This front link of a pipe robot carries the camera and swings on a sprung hinge; measure from the hinge axis, x ahead, y along the axis from the robot's middle, z up. At the hinge it holds a 32 × 4 mm bearing (y −6.5 to −10.5), a 0.3 mm steel wear ring round it (y −6.5 to −6.8) and a cap with a 26 mm register, seated at y −17.2 by four M2 screws on a 31.5 mm circle, beside the next link's 37 mm drum; a 16 mm gearmotor lies on the x axis from 27 to 77, and its neck clamps a 27 mm flange onto a seat at x 68.8 with four M2 screws (y ±2.5, z ±11.5) driven from behind, where a hatch closes the back wall at x 21.8 with two M2 screws (y 8, z 7 and −12); a driver board and its cover face +y, centred on x 45.7, and the camera sits at z 16.5 on four M2 screws (x 37 and 55.5, y ±8). Expect 1.0 N m from the spring, 80 °C at the motor and wet 77.9 mm pipe; 20 a year.

The link is a sealed box for motor and board with a hinge arm on one side. Twenty a year don't pay for a mould, so it is printed in a tough resin that bears 100 °C. The bearing bore, the cap's bore and face and the neck seat are then milled, because they locate or seal.

At the hinge the arm fills y −6.8 to −17.2, 10.4 mm, beside the other link's drum; the wear ring brings its face out to y −6.5. Roof and bulged side are 2.2 mm thick. The front wall is 5.6 mm, and 4.9 mm under the flange's seat, since it carries the neck and its screws. A 9.4 × 27.6 mm opening in the back wall lines up with those screws, so a long driver reaches them above and below the motor.

The roof is too thin for a threaded insert 3.8 mm deep, so 5.6 mm bosses hang below it at the camera's screws. The belly is bevelled on both sides to clear the inner wall of a bend. A small bridge inside takes a cable tie for the wires from the hinge.

The part in CadQuery (millimetres):

```python
"""End link."""

import math
import cadquery as cq

M2_CLEAR = 2.2
M2_LOOSE = 2.4
INSERT_LONG = 4
INSERT_HOLE = 3.2
INSERT_DEEP = 4.8
CORD_WIDE = 1.3
RING_D = 32
RING_W = 4
BOND = 0.02
DRUM_R, DRUM_BORE, DRUM_FACE, DRUM_LEAD = 18.5, 26, 17.2, 0.4
DRUM_PCD, DRUM_HOLES = 31.5, (25, 125, 235, 335)  # uneven, so that the cap goes on one way only
NARROW_SIDE = 6.5
WEAR_RING_T = 0.3
HUB_TOP = 11.8
SNAP_D = 27
GRIP_LONG = 5
BUNG_AT, BUNG_SEAT = 18, 3.6  # a rubber sleeve grips the hinge's wires behind their guide, and shuts the drum off from the bay
GUIDE_TURN = 20
GUIDE_FROM = (3, 5.8)
GUIDE_LONG = 15
GUIDE_WAY, GUIDE_WALL, GUIDE_FLOOR, GUIDE_AT, GUIDE_PLAY = 2.3, 0.8, 0.6, HUB_TOP + 0.3, 0.1
CAP_LIP = 15
OUTER_SPRING = (2, 2.05, 7, 1)  # wire, pitch, turns and hand; here only the hand counts, as it sets the wire way's side
HAND = OUTER_SPRING[-1]
MOTOR_WAY = 16.3
LINK_HALF = 19
LINK_TOP = 22.5
LINK_END = 21.8
END_HALF, END_FRONT, END_SIDE, END_BULGE, END_FLAT = 16.5, 69.5, 15.5, 23, 10.5
LUG_BEVEL = (3, 1.5)  # on the lug at the bulge's front
BELLY_HALF, END_SILL = 11, 14.2  # the belly is bevelled to clear the inner wall of a bend
ARM_LOW = 14.7  # the arm is relieved for the next link's hatch
END_BAY, END_WALL = (27.5, 63.9), 2.2
END_COVER_HOLES, END_COVER_X = (42, 10.4), 45.7
END_HATCH_HOLES = ((8, -7), (8, 12))
END_WINDOW = (9.4, 27.6)  # under the hatch: the driver's way to the neck screws
TOP_HOLES = ((37, -8), (37, 8), (55.5, -8), (55.5, 8))  # for the camera
TOP_WAY = (32, 9, 6)  # the wires' slot: place, length, width
NECK_HOLES = (5, 23)
CUP_FLANGE_D = 27
CUP_FROM = 68.8
CUP_PILOT = 1.2
CUP_D = 18
NECK_SEAL_SEAT = CUP_FLANGE_D + 2 * CORD_WIDE
LEAD_TURN, LEAD_WAY, LEAD_REACH = 45, 6.6, 11.5  # the roll motor's leads point toward the board, and pass the front wall in a slot
HALL_WAY = (-9.8, -4.2, -2.4, 2.4)  # the slot in the front wall for the leads of a Hall sensor in the neck
HALL_ROUND = 1.8
DRIVER_HOLES = ((-15, -5.5), (15, -5.5))
END_BOARD_AT = (10.5, -3.5)
NEAR = cq.Plane.XZ()
AHEAD = cq.Plane.YZ()  # Z along the link, X across it
GUIDE = (
    cq.Workplane(NEAR)
    .transformed(rotate=(0, 0, HAND * GUIDE_TURN))
    .transformed(offset=(GUIDE_FROM[0], -HAND * GUIDE_FROM[1], GUIDE_AT))
)
BUNG = GUIDE.transformed(rotate=(0, 90, 0), offset=(BUNG_AT, 0, GUIDE_FLOOR + GUIDE_WAY / 2))
END_COVER_FACE = cq.Plane((END_COVER_X, END_SIDE, 0), (-1, 0, 0), (0, 1, 0))
END_BOARD = cq.Plane((END_COVER_X, *END_BOARD_AT), (-1, 0, 0), (0, 1, 0))
END_HATCH_FACE = cq.Plane((LINK_END, 0, 0), (0, 1, 0), (-1, 0, 0))
END_TOP_FACE = cq.Plane.XY(origin=(0, 0, END_HALF))
END_TIE, TIE_HIGH = cq.Plane((61, 8, 10.3), (0, 1, 0), (-1, 0, 0)), 4.5
CENTRE = [(0, 0)]


def polar(radius, degrees):
    return radius * math.cos(math.radians(degrees)), radius * math.sin(math.radians(degrees))


def drum_tangent(x, z):
    """Where a line from this point touches the drum, on the point's side of the link."""
    return polar(DRUM_R, math.degrees(math.atan2(z, x) + math.copysign(math.acos(DRUM_R / math.hypot(x, z)), z)))


def corners(size):
    return [(x * size[0] / 2, y * size[1] / 2) for x, y in ((-1, -1), (1, -1), (1, 1), (-1, 1))]


DRUM_SCREWS = [polar(DRUM_PCD / 2, turn) for turn in DRUM_HOLES]


def prism(plane, points, height, radius=0, both=False):
    """A closed polygon raised from a plane, with round corners if a radius is given."""
    solid = cq.Workplane(plane).polyline(points).close().extrude(height, both=both)
    if radius:
        solid = solid.edges(cq.selectors.ParallelDirSelector(plane.zDir)).fillet(radius)
    return solid


def window(x0, x1, y0, y1):
    return [(x0, y0), (x1, y0), (x1, y1), (x0, y1)]


def bore(plane, points, diameter, start, end):
    """A round hole, or a boss, between two heights at each place."""
    return cq.Workplane(plane).workplane(offset=start).pushPoints(points).circle(diameter / 2).extrude(end - start)


def insert_holes(body, face, points, deep=INSERT_DEEP):
    return body.cut(bore(face, points, INSERT_HOLE, -INSERT_LONG, 0)).cut(bore(face, points, M2_CLEAR, -deep, 0))


def tie_bridge(plane, high):
    side = [(-3.1, -high), (-3.1, -1.1), (3.1, -1.1), (3.1, -high), (1.6, -high), (1.6, -2.4), (-1.6, -2.4), (-1.6, -high)]
    return prism(plane, side, 1, both=True)


def cap_room(body):
    face = cq.Plane.XZ(origin=(0, -DRUM_FACE, 0))
    body = body.cut(bore(NEAR, CENTRE, 2 * DRUM_R + 0.6, DRUM_FACE, LINK_HALF))
    return body.cut(prism(face, window(-DRUM_R, 10, -LINK_TOP, LINK_TOP), LINK_HALF - DRUM_FACE))


def bore_mouth(body):  # leads the O-ring in
    cone = cq.Solid.makeCone(
        DRUM_BORE / 2, DRUM_BORE / 2 + DRUM_LEAD, DRUM_LEAD,
        pnt=cq.Vector(0, DRUM_LEAD - DRUM_FACE, 0), dir=cq.Vector(0, -1, 0),
    )
    return body.cut(cq.Workplane(obj=cone))


def spring_drum(body):
    """The narrow drum: seats for wear ring, bearing and cap, wire way and inserts"""
    shoulder = NARROW_SIDE + RING_W
    body = cap_room(body)
    for diameter, start, end in (
        (2 * DRUM_R + 0.4, NARROW_SIDE, NARROW_SIDE + WEAR_RING_T),
        (RING_D + BOND, NARROW_SIDE, shoulder),
        (SNAP_D + 2, shoulder, shoulder + 1),
        (DRUM_BORE + BOND, shoulder, DRUM_FACE),
    ):
        body = body.cut(bore(NEAR, CENTRE, diameter, start, end))
    body = bore_mouth(body)
    half = GUIDE_WAY / 2 + GUIDE_WALL + GUIDE_PLAY
    body = body.cut(prism(GUIDE.plane, window(0, GUIDE_LONG, -half, half), CAP_LIP - GUIDE_AT + GUIDE_PLAY))
    body = body.cut(bore(BUNG.plane, CENTRE, GUIDE_WAY + 0.5, GUIDE_LONG - BUNG_AT, 0))
    body = body.cut(bore(BUNG.plane, CENTRE, BUNG_SEAT, 0, 2 * GRIP_LONG))
    return insert_holes(body, cq.Plane.XZ(origin=(0, -DRUM_FACE, 0)), DRUM_SCREWS)


def end_link_body():
    high, low = drum_tangent(LINK_END, END_HALF), drum_tangent(LINK_END, -ARM_LOW)
    shoulder, inside = LINK_HALF - 1.5, END_HALF - END_WALL
    section = [(END_SIDE, END_HALF), (-shoulder, END_HALF), (-END_BULGE, END_FLAT), (-END_BULGE, -END_FLAT), (-BELLY_HALF, -END_HALF), (BELLY_HALF, -END_HALF), (END_SIDE, -END_SILL)]
    link = prism(cq.Plane.YZ(origin=(LINK_END, 0, 0)), section, END_FRONT - LINK_END)
    rear_bevel = [(LINK_END, -shoulder), (LINK_END, -END_BULGE), (LINK_END + 5.5, -END_BULGE)]
    link = link.cut(prism(cq.Plane.XY(), rear_bevel, END_HALF, both=True))
    front_bevel = [(END_FRONT, -shoulder), (END_FRONT, -END_BULGE), (END_FRONT - 4.5, -END_BULGE)]
    for height in (7.5, -7.5 - END_HALF):  # the front bevel leaves a lug in the middle
        link = link.cut(prism(cq.Plane.XY(origin=(0, 0, height)), front_bevel, END_HALF))
    lug_bevel = [(0, 0), (-LUG_BEVEL[0], 0), (0, LUG_BEVEL[1])]
    link = link.cut(prism(cq.Plane.XY(origin=(END_FRONT, -END_BULGE, 0)), lug_bevel, END_HALF, both=True))
    arm = (
        cq.Workplane("XZ", origin=(0, -NARROW_SIDE, 0))
        .moveTo(*high)
        .threePointArc((-DRUM_R, 0), low)
        .lineTo(LINK_END, -ARM_LOW)
        .lineTo(LINK_END, END_HALF)
        .close()
        .extrude(shoulder - NARROW_SIDE)
    )
    link = link.union(arm)
    bay = [(END_SIDE + 2, inside), (-16.3, inside), (END_WALL - END_BULGE, 9.5), (END_WALL - END_BULGE, -9.1), (-10.4, -inside), (5, -inside),
           (7, 2 - inside), (END_SIDE + 2, 2 - inside)]  # for motor and board
    link = link.cut(prism(cq.Plane.YZ(origin=(END_BAY[0], 0, 0)), bay, END_BAY[1] - END_BAY[0], 1))
    for x, y in DRIVER_HOLES:
        link = link.union(prism(END_BOARD, window(x - 3.6, x + 3.6, y - 5, y + 2.7), -INSERT_DEEP - 0.9, 1))
    link = spring_drum(link)
    link = link.cut(bore(AHEAD, CENTRE, MOTOR_WAY + 0.5, END_BAY[0] - 1, END_FRONT))
    front = cq.Plane.YZ(origin=(END_FRONT, 0, 0))
    link = link.cut(prism(front, window(*HALL_WAY), END_BAY[1] - END_FRONT, HALL_ROUND))
    lead_slot = window(-LEAD_WAY / 2, LEAD_WAY / 2, 0, LEAD_REACH)
    link = link.cut(prism(front.rotated((0, 0, -LEAD_TURN)), lead_slot, END_BAY[1] - END_FRONT, 1.5))
    link = link.cut(bore(AHEAD, CENTRE, CUP_D + 0.2, CUP_FROM - CUP_PILOT - 0.3, END_FRONT))
    link = link.cut(bore(AHEAD, CENTRE, NECK_SEAL_SEAT, CUP_FROM, END_FRONT))
    link = link.cut(bore(AHEAD, corners(NECK_HOLES), M2_LOOSE, END_BAY[1] - 1, END_FRONT))
    link = link.cut(prism(END_HATCH_FACE, corners(END_WINDOW), LINK_END - END_BAY[0] - 1, 2))
    link = link.cut(cq.Workplane(END_TOP_FACE).center(TOP_WAY[0], 0).slot2D(*TOP_WAY[1:]).extrude(-3))
    link = insert_holes(link, END_COVER_FACE, corners(END_COVER_HOLES))
    link = insert_holes(link, END_HATCH_FACE, END_HATCH_HOLES)
    return insert_holes(link, END_BOARD, DRIVER_HOLES)


link = end_link_body()
link = link.union(bore(END_TOP_FACE, TOP_HOLES, 5.6, -INSERT_DEEP - 0.9, -1))
link = insert_holes(link, END_TOP_FACE, TOP_HOLES)
link = link.union(tie_bridge(END_TIE, TIE_HIGH))

result = link
```
